A 0.89 kg battery pack lies in a tube of 79.2 mm bore in an aircraft's nacelle, and needs a cushion between its front end and a flat stop plate, which has six 17 mm holes on a 48 mm circle. The gap between them is 7 mm once the stop is pressed home. The pack's front face is a 45 mm disc on the tube's axis, with a plug of 16 by 9 mm at its centre. Four leads run along the tube's floor, in a band 14 mm wide that begins 33.5 mm below the axis. The cushion must hold the pack against 3 g and keep damp and air at -45 °C away from it. Eight a year.

The cushion has to push back and seal at once, so I use closed-cell foam, laser-cut from 10 mm sheet. In the 7 mm gap it is squeezed by 30%, which takes up differences in pack length and keeps the pack from rattling.

At 3 g the pack pushes with 26 N on about 1,450 mm² of foam. The stop's holes, and its 17 by 10 mm opening for the plug, leave some 940 mm² of it backed, which takes 28 kPa. The grade must give at least that at 30% squeeze.

The disc is 80 mm across, 0.8 mm more than the bore, so its edge presses on the tube everywhere but at the notch. The opening for the plug is 15 by 8 mm, 1 mm less than the plug each way, so the foam presses on the plug all round too; with 0.5 mm of play each side, a slit of some 25 mm² would let in damp and cold air. A notch 16 mm wide, starting 33 mm below the axis, lets the disc slide in over leads already taped down. Left empty, it would let damp and cold air in through some 100 mm², less the leads. I fill it with a sealing putty that stays soft at -45 °C, pressed in under, between and over the leads through the whole depth of the foam. The stop is cut away there too, so this is done from the front before flight, and again whenever the disc has been out or the leads have been moved, as they are when the plug is pulled.

The part in build123d (millimetres):

```python
"""Front battery pad, about the tube's axis; y points down."""

from build123d import *

BARREL_D = 80
FOAM_T = 10
STOP_HOLES, STOP_HOLE_D = 48, 17  # circle and size of the stops' lightening holes
CHANNEL_W = 16  # notch over the leads; sealing putty fills it round them
CHANNEL_Z = -33
PACK_PLUG = (16, 9, 17)
d = BARREL_D
thickness = FOAM_T
plug = True
pierced = False

with BuildPart() as disc:
    with BuildSketch():
        Circle(d / 2)
        with Locations((0, -CHANNEL_Z)):
            RectangleRounded(CHANNEL_W, CHANNEL_W, 1, align=(Align.CENTER, Align.MIN), mode=Mode.SUBTRACT)
        if plug:
            RectangleRounded(PACK_PLUG[0] - 1, PACK_PLUG[1] - 1, 1, mode=Mode.SUBTRACT)  # tight, so that the foam seals on the plug
        if pierced:
            with PolarLocations(STOP_HOLES / 2, 6):
                Circle(STOP_HOLE_D / 2, mode=Mode.SUBTRACT)
    extrude(amount=thickness)

result = disc.part
```
